- Front half of a toy robot's torso. Datum: seam y = 0 (front negative), centre x = 0, floor z = 0; mm.
- Back half: two 2 mm screws from behind at x ±21.6, z 60; holes for 2.2 pegs at ±17.6, 88.6; two hooks with 0.7 barbs at x ±9.3 to 13.2, z 90 to 92.4.
- Head: spigot 14 wide, reaching y -5; the helmet covers the top face at z 95.4.
- Pelvis: hooks rise through the floor at x ±17.4 to 18.9, reaching y -9; floor underside z 51.7. The floor's rail stands on the pelvis's rim, z 51.6 at the seam and falling 0.7 degrees toward the front.
- Arms: 8 mm trunnions with 12 mm flanges and 8 x 1.5 rubber rings. Axes pass through x ±34, z 83.3, rising outward 19 degrees; the ball's flat lies 8.3 inside that point.
- Cell 37 x 30 x 6 on 2 mm foam: rear face y -7, centre z 70.6; strap screws ±21, 68.5.
- Styled belt, buckle and collar.
- 90 N pull on a limb; 0.85 m drops. 200,000 a year.

Everything enters from the seam, so the chest is one open ABS shell, 1.5 mm thick and 1.95 at the raised breast plate, moulded along y. The hook catches are the exception: two slides form them through windows in the collar, which the helmet hides.

The styling would make thick spots that sink. The hollow therefore follows the raised collar steps, and the 2.2 mm buckle is cored from behind, below the floor. Above the floor, a hollow that ignored the belt would leave a wall of 2.4 mm behind it, 0.9 too thick and likely to sink. The hollow therefore goes 0.9 mm further out there, from the floor to 1.5 mm below the belt's upper edge.

Half of each shoulder bearing lies in this piece: an 8.2 mm journal, then a 10.5 mm seat that squeezes the 1.5 mm ring to 1.25 for friction. The flange behind it takes the pull on the arm.

Two 1 mm ribs at x ±7.5 back the foam 7.4 mm ahead of the cell's rear face, so the foam is squeezed from 2 to 1.4 mm and the cell can swell. The strap's bosses end level with the cell. The screw bosses are tied to the wall by 1 mm ribs.

The part in build123d (millimetres):

```python
"""Chest."""

import math
from bisect import bisect
from functools import cache
from itertools import accumulate
from build123d import *

WALL = 1.5
DRAFT = 0.7
PLAY, RUNNING = 0.1, 0.2  # between pieces that lie still, and in a pivot
SNUG, RIB_T = 0.02, 1  # interference of a crush rib or pad, and the thickness of a rib
FAR = 45  # a reach that passes any wall
SCREW_L = 8
PILOT_D = 1.6
BOSS_D = 4.1
PEG_D, PEG_L, PEG_POST_D = 2.2, 3, 3
HEAD_Y = 1.5  # the seam lies behind the torso's
HEAD_FOOT = 95.5
NECK_D = 32.6
NECK_W = 14
NECK_T = 13
NECK_RAIL_X, NECK_RAIL_L = 4, 15.5  # level rails on collar and helmet, fore and aft of the spigot
TORSO = (  # z, half width, depth of the chest, depth of the back
    (41, 23.5, 29.6, 17), (46, 24.3, 31, 18), (52, 25, 32.4, 19), (58, 25.6, 33.3, 19.5), (65, 26.4, 33.6, 20), (72, 27.1, 32.3, 20.3), (78, 27, 29.3, 20.3),
    (83.5, 25.7, 24, 19.6), (87.8, 23.8, 17.6, 18), (91, 21, 10.8, 14.5), (92.5, 17.3, 6.2, 10), (93, 13.5, 3.6, 6))
CHEST_FULL, BACK_FULL = 2.4, 2.7  # 2 is an ellipse, 4 a rounded box
PACK = ((49, 15.2, 22.3), (60, 16.8, 26), (74, 18.2, 28.4), (83, 18.6, 28.5), (88.5, 18, 26.8), (91.2, 16.5, 22.5), (92.3, 13.5, 16))  # z, half width, depth
WAIST_Z, BELT_Z = 51.7, 57
HEM = ((4.3, 43.8), (6, 45), (19.5, WAIST_Z), (FAR, WAIST_Z))  # half outlines, seen from the front
BELT = ((6, 50.3), (19, BELT_Z), (FAR, BELT_Z))
BREAST = ((0, 53), (7, 54), (11.5, 57.5), (16.5, 62.5), (22.5, 67.5), (FAR, 78))
BUCKLE = ((5.2, 41.6), (8.8, 49.3), (7, 56.6))
COLLAR = ((0, -28.6), (9.5, -26), (15, -21), (18.4, -13.5), (19.4, -5.5), (19.6, 2))  # half outlines in plan
CRESCENT = ((0, -29.3), (6.5, -27.9), (11, -23.5), (13, -16), (13.5, -7))
COLLAR_Z, YOKE_Z = 73, 89.6
BREAST_PROUD, BELT_PROUD, COLLAR_PROUD, CRESCENT_PROUD, BUCKLE_PROUD = 0.45, 0.9, 1.2, 2.2, 2.2
BELT_BEVEL, BUCKLE_BEVEL = 0.7, 25
TORSO_SCREW, TORSO_PEG = (21.6, 60), (17.6, 88.6)
TORSO_CORED = (17, 13, 10)  # depth to the wall of the pilots for the body's and the strap's screws, and of the pegs' sockets
SNAP_X = (9.3, 13.2)
SNAP_Z = (90.1, 92.4)
SNAP_BARB = 0.7
CATCH_L = 3.2
WAIST_RAIL_W, WAIST_RAIL_L = 5, {1: 32, -1: 22}  # rails under the floor, which stand on the pelvis's rim fore and aft
CELL_Y = -7
CELL_Z = 70.6
CELL_RIB_X = 7.5
PAD_T = 2
PAD_SQUEEZE = 0.3
STRAP_SCREW = (21, 68.5)
HOOK_X = 17.4
HOOK_L = 18
SHOULDER, SHOULDER_TILT = (34, 83.3), 19
BALL_FLAT = 8.3
SOCKET_D = (24.4, 29)
TRUNNION_D = 8
TRUNNION_L = 3.5
RING_SEAT = 1.25
RING_WIDTH = 2
CELL_T = 6
CELL_W = 30
LEAN = math.tan(math.radians(DRAFT))
FRONT = Plane.XZ  # distances from it run forward
UP = Plane.XY


def smooth(rows, count):
    """Rows at even steps on smooth curves through the given ones."""
    steps = [math.hypot(b[0] - a[0], max(abs(v - u) for u, v in zip(a[1:5], b[1:5]))) for a, b in zip(rows, rows[1:])]
    rates = [[(v - u) / h for u, v in zip(a, b)] for a, b, h in zip(rows, rows[1:], steps)]
    slopes = [rates[0], *([(p * k + q * h) / (h + k) for p, q in zip(a, b)] for a, b, h, k in zip(rates, rates[1:], steps, steps[1:])), rates[-1]]
    run, out = [0, *accumulate(steps)], []
    for i in range(count):
        along = i * run[-1] / (count - 1)
        k = min(bisect(run, along), len(steps)) - 1
        t, h = (along - run[k]) / steps[k], steps[k]
        out.append([(1 + 2 * t) * (1 - t) ** 2 * a + t * (1 - t) ** 2 * h * p + t * t * (3 - 2 * t) * b + t * t * (t - 1) * h * q
                    for a, b, p, q in zip(rows[k], rows[k + 1], slopes[k], slopes[k + 1])])
    return out


def ring(z, x0, x1, y0, y1, full, start, count):
    """Points round a level section, from the angle start."""
    turns = [math.radians(start + 360 * k / count) for k in range(count)]
    reach = [(abs(math.cos(t)) ** full + abs(math.sin(t)) ** full) ** (-1 / full) for t in turns]
    return [Vector((x0 + x1 + (x1 - x0) * r * math.cos(t)) / 2, (y0 + y1 + (y1 - y0) * r * math.sin(t)) / 2, z) for t, r in zip(turns, reach)]


@cache
def hull(rows, inset, start, levels=15, around=24, fine=60):
    """A loft through level sections (z, x0, x1, y0, y1, fullness), sunk by inset square to its surface; a negative inset raises it."""
    grid = [ring(*row, start, around) for row in smooth(rows, fine + 1)]
    normal = lambda i, j: (grid[i][(j + 1) % around] - grid[i][j - 1]).cross(grid[min(i + 1, fine)][j] - grid[max(i - 1, 0)][j]).normalized()
    lines = [[grid[i][j] - normal(i, j) * inset for i in range(fine + 1)] for j in range(around)]
    heights = [[p.Z for p in line] for line in lines]
    mean = [sum(z) / around for z in zip(*heights)]

    def between(values, keys, key):
        k = min(max(bisect(keys, key), 1), fine)
        return values[k - 1] + (values[k] - values[k - 1]) * ((key - keys[k - 1]) / (keys[k] - keys[k - 1]))

    first = between(range(fine + 1), mean, max(rows[0][0] + inset, *(h[0] for h in heights)))
    last = between(range(fine + 1), mean, min(rows[-1][0] - inset, *(h[-1] for h in heights)))
    zs = [between(mean, range(fine + 1), first + (last - first) * k / (levels - 1)) for k in range(levels)]
    return Solid.make_loft([Wire([Edge.make_spline([between(line, h, z) for line, h in zip(lines, heights)], periodic=True, parameters=list(range(around + 1)))]) for z in zs])


def both(half):
    """A whole outline from its left half."""
    return [*half, *((-u, v) for u, v in half[::-1] if u)]


def pair(place):
    return [place, (-place[0], place[1])]


def drafted(plane, sketch, start, end, angle):
    """The sketch extruded from start to end, measured from the plane. It has its size at start, and grows by the draft angle; a negative angle narrows it."""
    base, way = plane.offset(start), plane.z_dir * math.copysign(1, end - start)
    with BuildPart() as body:
        with BuildSketch(base):
            add(sketch)
        extrude(amount=abs(end - start), dir=way)
        if angle:
            draft([f for f in body.faces() if abs(f.normal_at().dot(way)) < 0.5], Plane(base.origin, z_dir=way), -angle)
    return body.part


def prism(plane, outline, start, end, angle=-DRAFT, radius=0):
    with BuildSketch() as sketch:
        area = sum(a[0] * b[1] - b[0] * a[1] for a, b in zip(outline, [*outline[1:], outline[0]]))
        Polygon(*(outline if area > 0 else outline[::-1]), align=None)
        if radius:
            fillet(sketch.vertices(), radius)
    return drafted(plane, sketch.sketch, start, end, angle)


def block(plane, u0, u1, v0, v1, start, end, angle=-DRAFT, radius=0):
    return prism(plane, [(u0, v0), (u1, v0), (u1, v1), (u0, v1)], start, end, angle, radius)


def post(plane, at, d, start, end, angle=DRAFT):
    """A round boss or hole, d across at start."""
    length = abs(end - start)
    base = Plane(plane.from_local_coords((*at, start)), x_dir=plane.y_dir.rotate(Axis((0, 0, 0), plane.z_dir), 40), z_dir=plane.z_dir * math.copysign(1, end - start))
    return Solid.make_cone(d / 2, d / 2 + length * math.tan(math.radians(angle)), length, base) if angle else Solid.make_cylinder(d / 2, length, base)


def slot(plane, a, b, d, start, end, angle=DRAFT):
    """A boss that runs from a to b, into the wall."""
    with BuildSketch() as sketch:
        SlotCenterPoint(((a[0] + b[0]) / 2, (a[1] + b[1]) / 2), b, d)
    return drafted(plane, sketch.sketch, start, end, angle)


def tied(plane, at, wall, d, start, end):
    """A round boss, and the rib that ties it to the wall."""
    return [post(plane, at, d, start, end, 0.55), slot(plane, at, wall, RIB_T, start, end, 0.55)]


def within(shape, *tools):
    """What the tools have inside the shape."""
    with BuildPart() as common:
        add(list(tools))
        add(shape, mode=Mode.INTERSECT)
    return common.part


def pilot(plane, at, face, way, depth=SCREW_L + 1):
    """The cored hole that a screw cuts its thread in; way is where its point goes."""
    return post(plane, at, PILOT_D + 0.08, face - way * 0.5, face + way * depth, -0.55)


def peg(plane, at, way, d=PEG_D):
    """A peg with its lead-in, which stands out of the seam toward way."""
    return [post(plane, at, d, -way * 0.3, way * (PEG_L - 0.5), 0), post(plane, at, d, way * (PEG_L - 0.5), way * PEG_L, -30)]


def trunk(way, inset):
    return hull(tuple((z, -x, x, -(front if way > 0 else rear), front if way > 0 else rear, CHEST_FULL if way > 0 else BACK_FULL) for z, x, front, rear in TORSO), inset, 90 * way)


def backpack(inset):
    return hull(tuple((z, -x, x, -y, y, 4) for z, x, y in PACK), inset, -90, 12)


def shoulder_place(side):
    return Location((side * SHOULDER[0], 0, SHOULDER[1]), (0, -side * SHOULDER_TILT, 0))


def shoulder_plane(side):
    """Square to the swing axis, through the ball's centre, looking outward."""
    return Plane(shoulder_place(side).position, x_dir=(0, 1, 0), z_dir=Vector(side, 0, 0).rotate(Axis.Y, -side * SHOULDER_TILT))


def shoulder_front(side):
    """The seam's plane, with u along the swing axis."""
    return Plane(shoulder_place(side).position, x_dir=Vector(1, 0, 0).rotate(Axis.Y, -side * SHOULDER_TILT), z_dir=(0, -1, 0))


SOCKET_AT = BALL_FLAT + PLAY


@cache
def torso_form(way, inset):
    """Half of the torso with its neck collar, shoulder sockets, raised plates and backpack. An inset gives the room inside, which follows the thick plates."""
    past = -way * bool(inset)
    with BuildPart() as form:
        add(trunk(way, inset))
        if way > 0:
            add(chest_plates(inset))
        elif not inset:
            add(back_plates())
        if way < 0:
            add(backpack(inset))
        add(post(UP, (0, 0), NECK_D - 2 * inset, HEAD_FOOT - 11, HEAD_FOOT + 1, 0))
        add([post(shoulder_plane(s), (0, 0), SOCKET_D[0] - 2 * inset, 1 - SOCKET_AT, -SOCKET_AT - 9, math.degrees(math.atan((SOCKET_D[1] - SOCKET_D[0]) / 20))) for s in (1, -1)])
        add([block(shoulder_front(s), -s * (SOCKET_AT + inset), s * 10, -16, 20, 0, way * 25, DRAFT) for s in (1, -1)], mode=Mode.SUBTRACT)
        top = HEAD_FOOT - PLAY - inset
        foot = [*HEM, (FAR, top)] if way > 0 and not inset else [(FAR, WAIST_Z + inset), (FAR, top)]
        add(prism(FRONT, both(foot), past, way * FAR), mode=Mode.INTERSECT)
    return form.part


def shrunk(half, inset):
    """A half outline, moved toward its inside by inset."""
    line = [Vector(-half[1][0], half[1][1]), *map(Vector, half), Vector(half[-1])]
    return [tuple(p + (b - a).normalized().rotate(Axis.Z, 90) * inset)[:2] for a, p, b in zip(line, line[1:], line[2:])]


def collar(outline, proud, inset):
    """A step round the neck, with an upright edge."""
    outline = shrunk(outline, inset)
    with BuildPart() as step:
        with BuildSketch(UP.offset(COLLAR_Z)):
            with BuildLine():
                edge = Spline(*outline[::-1], *[(-x, y) for x, y in outline[1:]])
                Line(edge @ 1, edge @ 0)
            make_face()
        extrude(amount=HEAD_FOOT + 2 - COLLAR_Z, dir=(0, 0, 1))
        add(trunk(1, inset - proud), mode=Mode.INTERSECT)
    return step.part


def belt(way, outline):
    with BuildPart() as band:
        add(within(trunk(way, -BELT_PROUD), prism(FRONT, outline, -2 * way, way * FAR, -2)))
        chamfer([e for e in band.edges().filter_by(GeomType.LINE, reverse=True) if (e @ 0.5).Z > HEM[1][1]], BELT_BEVEL)
    return band.part


def chest_plates(inset):
    with BuildPart() as plates:
        if not inset:
            add(within(trunk(1, -BREAST_PROUD), prism(FRONT, both([*BREAST, (FAR, 2 * WAIST_Z)]), -2, FAR, -2)))
        add(collar(COLLAR, COLLAR_PROUD, inset))
        add(collar(CRESCENT, CRESCENT_PROUD, inset))
        if not inset:
            add(belt(1, both([*BELT, (FAR, 30)])))
            add(within(trunk(1, -BUCKLE_PROUD), prism(FRONT, both(BUCKLE), 29, FAR - 8, -BUCKLE_BEVEL)))
        else:  # the room behind the belt ends a wall's thickness below its upper edge
            add(within(trunk(1, inset - BELT_PROUD), prism(FRONT, both([*[(x, z - inset) for x, z in BELT], (FAR, 30)]), -2, FAR, -2)))
    return plates.part


def buckle_pocket(grow):
    """It cores the buckle out from behind, under the floor."""
    x, low, high = BUCKLE[0][0] - 1.2 + grow, HEM[0][1] + WALL + 0.4 - grow, WAIST_Z - 0.8 + grow
    return within(trunk(1, WALL - BUCKLE_PROUD - grow), block(FRONT, -x, x, low, high, 28, FAR - 8, -1))


def back_plates():
    return [belt(-1, both([(FAR, BELT_Z), (FAR, 30)])), within(trunk(-1, -COLLAR_PROUD), block(FRONT, -19.5, 19.5, YOKE_Z, 2 * WAIST_Z, 2, -18, -2))]


def waist_notch(way):
    x = HOOK_X + WALL + PLAY + 0.1
    return block(FRONT, -x, x, WAIST_Z - 1, WAIST_Z + WALL + 1, -way, way * (HOOK_L / 2 + PLAY))


def neck_notch(way):
    x = NECK_W / 2 + PLAY + 0.1
    return block(FRONT, -x, x, HEAD_FOOT - WALL - 1, HEAD_FOOT + 1, -way, way * (NECK_T / 2 + PLAY) - HEAD_Y)


SWING_RING_AT = BALL_FLAT + TRUNNION_L - 0.25 - RING_WIDTH / 2


def trunnion_hole(side):
    """The journal, and behind it the seat of the friction ring."""
    steps = ((TRUNNION_D + RUNNING, SOCKET_AT - 1), (TRUNNION_D + 2 * RING_SEAT, SWING_RING_AT - RING_WIDTH / 2))
    return [post(shoulder_plane(side), (0, 0), d, -start, -SOCKET_AT - TRUNNION_L - 1, 0) for d, start in steps]


def torso_half(way, inner):
    with BuildPart() as half:
        add(torso_form(way, 0))
        add(torso_form(way, WALL), mode=Mode.SUBTRACT)
        bearings = [block(shoulder_front(s), -s * (SWING_RING_AT + RING_WIDTH / 2), -s * (SOCKET_AT + 1), -TRUNNION_D / 2 - 2.8, TRUNNION_D / 2 + 2.8, 0, way * 14, DRAFT) for s in (1, -1)]
        posts = [slot(FRONT, at, (at[0] * 1.08, at[1] + 3), PEG_POST_D if way > 0 else BOSS_D, 0, way * 20) for at in pair(TORSO_PEG)]
        add(within(torso_form(way, WALL / 2), *bearings, *posts, *inner))
        add([block(FRONT, x - 0.6, x + 0.6, HEAD_FOOT - 1, HEAD_FOOT - PLAY, way * 3, way * NECK_RAIL_L, 0) for x in (NECK_RAIL_X, -NECK_RAIL_X)])
        add([waist_notch(way), neck_notch(way), *trunnion_hole(1), *trunnion_hole(-1)], mode=Mode.SUBTRACT)
    return half.part


WAIST_RAIL_AT = HOOK_L / 2 + PLAY + 0.3


def waist_rail(way):
    """Its face falls with the pelvis's rim, so that the two wedge as the shell goes on."""
    start, end = WAIST_RAIL_AT, WAIST_RAIL_L[way]
    face = block(FRONT, -FAR, FAR, WAIST_Z - PLAY - SNUG - LEAN * start, WAIST_Z + 0.7, way * start, way * end, DRAFT)
    return within(face, block(FRONT, -WAIST_RAIL_W / 2, WAIST_RAIL_W / 2, WAIST_Z - 2, WAIST_Z + 2, 0, way * FAR))


def in_collar(inset, *tools):
    return within(post(UP, (0, 0), NECK_D - 2 * inset, SNAP_Z[0] - 2, HEAD_FOOT + FAR, 0), *tools)


NOTCH_Z = SNAP_Z[1] - SNAP_BARB


def snap_catch(side):
    """The bar under the chest's collar that the hook catches behind."""
    return in_collar(WALL / 2, block(FRONT, side * SNAP_X[0], side * NECK_D, NOTCH_Z + 0.13, HEAD_FOOT - 1, 0, CATCH_L, 0.55))


def snap_window(side, top=HEAD_FOOT + 1):
    """The opening behind that bar, through which a slide forms it. The helmet covers it."""
    return in_collar(WALL, block(UP, side * (SNAP_X[0] - 0.1), side * NECK_D, -NECK_D, -CATCH_L, NOTCH_Z + 0.06, top, 0))


APRON_INSET = 0.5


@cache
def make_chest():
    bosses = [part for at in pair(TORSO_SCREW) for part in tied(FRONT, at, (at[0] * 1.2, at[1]), BOSS_D, 0, 28)]
    bosses += [part for at in pair(STRAP_SCREW) for part in tied(FRONT, at, (at[0] * 1.25, at[1]), BOSS_D, -CELL_Y, 28)]
    face, low, high = CELL_T + PAD_T * (1 - PAD_SQUEEZE) - CELL_Y, CELL_Z - CELL_W / 2 - 0.4, CELL_Z + CELL_W / 2 + 0.4
    with BuildPart() as ribs:  # the cell's pocket
        add([block(FRONT, s * CELL_RIB_X - 0.5, s * CELL_RIB_X + 0.5, WAIST_Z, 2 * WAIST_Z, 1 - CELL_Y, 36, 0.55) for s in (1, -1)])
        add(block(FRONT, -FAR, FAR, low, high, face, 0, 1), mode=Mode.SUBTRACT)
        add(block(FRONT, -FAR, FAR, WAIST_Z - 2, low + 1, HOOK_L / 2 + 1, 0, 1), mode=Mode.SUBTRACT)
    with BuildPart() as chest:
        add(torso_half(1, [*bosses, ribs.part]))
        add(within(trunk(1, APRON_INSET), block(FRONT, -FAR, FAR, 30, WAIST_Z, 0, FAR)), mode=Mode.SUBTRACT)  # the belt's point hangs in front of the pelvis
        add([waist_rail(1), snap_catch(1), snap_catch(-1)])
        add([buckle_pocket(0), snap_window(1), snap_window(-1)], mode=Mode.SUBTRACT)
        add([*[pilot(FRONT, at, 0, 1, TORSO_CORED[0]) for at in pair(TORSO_SCREW)], *[pilot(FRONT, at, -CELL_Y, 1, TORSO_CORED[1]) for at in pair(STRAP_SCREW)]], mode=Mode.SUBTRACT)
        add([p for at in pair(TORSO_PEG) for p in peg(FRONT, at, -1)])
    return chest.part


result = make_chest()
```
